- Presses an AAA cell forward and carries its current (0.4 A; 1.6 A at the start) out to a lead.
- Datum: cell axis, mid-holder, + toward this contact, mm.
- Cell end: x 20.7 to 21.7 by length. Its pole may be only 4.3 across and sunk by 0.5. Blocks stop the cell at x 22.3.
- Rear wall: inner face x 25.6, outer 27. Two grooves against it, 0.3 wide, from z −1.4 down to −3.6, outer ends at y ±4.45.
- Tag slot: y −3.85 to −2.45, z 0.55 to 5.35.
- A switch is worked by finger just below and behind, so little may stick out.
- Shaking puts about 0.4 N on the cell; contact must not break.
- Fitted from above by hand. A rubber sleeve covers the joint with the lead.
- 20,000 a year.

One strip can be spring, conductor and terminal at once, which saves a coil spring and a joint. It is stamped from 0.2 mm stainless spring steel, bent, and nickel plated for contact.

The back stands against the wall. At the top it turns over in a bow of 1 mm inner radius, and a leaf slopes down toward the cell. All of it flexes, so the force changes gently: an estimated 1.5 N on the shortest cell, well over the 0.4 N of shaking, and 4.6 N on the longest. At the stop I expect 6.4 N and 900 MPa; both are to be tested.

A 44.3 mm cell holds the toe at x 21.5. A spring made to that flexed shape would give that cell no force and miss the shortest by 0.8 mm. So the bow is bent 13° more open, and the model shows this free shape, with the toe at x 20.2. The shortest cell pushes the toe back by 0.5 mm and the longest by 1.5 mm, which at an estimated 3.1 N/mm gives the 1.5 N and 4.6 N.

The leaf is 7.6 mm wide and narrows to a toe of 2.2 mm, which enters a sunk pole. The foot goes down into the grooves, where two barbs bite 0.15 mm into the outer ends. The tag ends only 2.9 mm outside the wall, to leave room for the finger. It has a 1 mm hole for the strands.

The model, in FreeCAD:

```python
"""Minus spring contact. Drawn in the holder's coordinates, and in its free shape, before a cell flexes it."""

import math

import FreeCAD as App
import Part
from FreeCAD import Vector

CELL_L = 44.3
HOLDER_L = 54
HOLDER_WALL = 1.4
BAY = HOLDER_L / 2 - HOLDER_WALL
STOP_TOP = -1.4
GROOVE_Y = 4.45
GROOVE_DEPTH = 2.2
PLUS_X = -23.4
PIP_H = 0.6
CELL_TIP = PLUS_X + PIP_H
CELL_END = CELL_TIP + CELL_L
MINUS_TAG = (-3.8, 1.8)
MINUS_OUT = 2.9
TAG_HOLE_OUT = 1.7
TAG_W = 2.4
TAG_TIP_R = 0.8
TAG_HOLE = 1
MINUS_T, MINUS_R, MINUS_HALF, MINUS_TOP = 0.2, 1.2, 3.8, 5
MINUS_FOOT = STOP_TOP - GROOVE_DEPTH
BARB_BITE, BARB_L = 0.15, 1.6
MINUS_BARB = [(MINUS_FOOT, GROOVE_Y - 2 * BARB_BITE), (MINUS_FOOT + BARB_L, GROOVE_Y + BARB_BITE)]  # z and y of its corners
RELIEF_W, RELIEF_Y = 0.6, MINUS_TAG[0] + MINUS_R + 2 * MINUS_T
BOW_R = 1
BOW_SLANT = 16  # of the leaf, as a 44.3 mm cell holds it
BOW_PRELOAD = 13  # the free bow is this much more open, and so presses on the shortest cell too
FREE_SLANT = BOW_SLANT + BOW_PRELOAD
TOE_ANGLE = 60
TOE_L = 0.8
TOE_HALF, NARROWS_FROM, NARROWS_TO = 1.1, 1.2, 4.4  # the toe reaches the least minus pole of IEC 60086-2, 4.3 across and sunk by 0.5


def both_sides(points):
    """A closed outline from the corners of its right half."""
    return [*points, *[(-u, v) for u, v in reversed(points)]]


def prism(points, direction):
    """A solid from the corners of its base."""
    return Part.Face(Part.makePolygon([*points, points[0]])).extrude(direction)


def left_of(point, heading, distance):
    """The point at a distance to the left of a heading in the XY plane."""
    return point + Vector(-math.sin(heading), math.cos(heading), 0) * distance


def bent_strip(point, heading, moves, t, half):
    """A strip bent in the XY plane and half wide to each side of it.

    Each move is (length, 0) for a straight or (mid radius, angle) for a bend to the left.
    """
    heading = math.radians(heading)
    edges = [Part.LineSegment(left_of(point, heading, -t / 2), left_of(point, heading, t / 2)).toShape()]
    for size, angle in moves:
        if angle:
            turn = math.radians(angle)
            centre = left_of(point, heading, size)
            for side in (-t / 2, t / 2):
                arc = [left_of(centre, heading + part * turn, side - size) for part in (0, 0.5, 1)]
                edges.append(Part.Arc(*arc).toShape())
            heading += turn
            point = left_of(centre, heading, -size)
        else:
            end = point + Vector(math.cos(heading), math.sin(heading), 0) * size
            for side in (-t / 2, t / 2):
                edges.append(Part.LineSegment(left_of(point, heading, side), left_of(end, heading, side)).toShape())
            point = end
    edges.append(Part.LineSegment(left_of(point, heading, -t / 2), left_of(point, heading, t / 2)).toShape())
    outline = Part.Wire(Part.sortEdges(edges)[0])
    return Part.Face(outline).extrude(Vector(0, 0, 2 * half)).translated(Vector(0, 0, -half))


def tag(face_x, t, radius, out, y, z):
    """A contact's side tag: it leaves the plate whose face is at face_x, bends rearward and runs out through the end wall."""
    tip = HOLDER_L / 2 + out
    moves = [(-(y + t + radius), 0), (radius + t / 2, 90), (tip - face_x - t - radius, 0)]
    strip = bent_strip(Vector(face_x + t / 2, 0, 0), -90, moves, t, TAG_W / 2).translated(Vector(0, 0, z))
    corners = [e for e in strip.Edges if abs(e.CenterOfMass.x - tip) < 1e-4 and e.Length < 2 * t]
    strip = strip.makeFillet(TAG_TIP_R, corners)
    hole = Part.makeCylinder(TAG_HOLE / 2, 2, Vector(HOLDER_L / 2 + TAG_HOLE_OUT, y - 1, z), Vector(0, 1, 0))
    return strip.cut(hole)


def bow_length():
    """The straight of the spring leaf that brings its toe to the cell's end."""
    mid, slant = BOW_R + MINUS_T / 2, math.radians(BOW_SLANT)
    return (BAY - MINUS_T - 2 * mid - CELL_END) / math.sin(slant)


mid = BOW_R + MINUS_T / 2
moves = [
    (MINUS_TOP - MINUS_FOOT, 0),  # back
    (mid, 180 - FREE_SLANT),  # bow
    (bow_length(), 0),  # leaf
    (mid, TOE_ANGLE),  # toe
    (TOE_L, 0),
]
contact = bent_strip(Vector(BAY - MINUS_T / 2, MINUS_FOOT, 0), 90, moves, MINUS_T, MINUS_HALF)
contact = contact.rotated(Vector(0, 0, 0), Vector(1, 0, 0), 90)

# The leaf narrows to its toe
slant = math.radians(FREE_SLANT)
start = Vector(BAY - MINUS_T / 2 - mid - mid * math.cos(slant), 0, MINUS_TOP + mid * math.sin(slant))
down = Vector(-math.sin(slant), 0, -math.cos(slant))
across = down.cross(Vector(0, 1, 0))
end = 2 * bow_length()
corners = [(NARROWS_FROM, MINUS_HALF), (NARROWS_TO, TOE_HALF), (end, TOE_HALF), (end, MINUS_HALF + 1), (NARROWS_FROM, MINUS_HALF + 1)]
for side in (1, -1):
    base = [start + down * u + Vector(0, side * v, 0) - across * (2 * BOW_R) for u, v in corners]
    contact = contact.cut(prism(base, across * (4 * BOW_R)))

# Two barbs on the foot bite into the outer ends of the holder's grooves
barbs = [Vector(BAY, y, z) for y, z in both_sides([(y, z) for z, y in MINUS_BARB])]
contact = contact.fuse(prism(barbs, Vector(-MINUS_T, 0, 0))).removeSplitter()

relief_h = TAG_W + 2 * RELIEF_W
relief = Part.makeBox(1, MINUS_HALF, relief_h, Vector(BAY - 0.5, RELIEF_Y - MINUS_HALF, MINUS_TAG[1] - relief_h / 2))
contact = contact.cut(relief)
contact = contact.fuse(tag(BAY - MINUS_T, MINUS_T, MINUS_R, MINUS_OUT, *MINUS_TAG)).removeSplitter()

result = contact
Part.show(result)
```
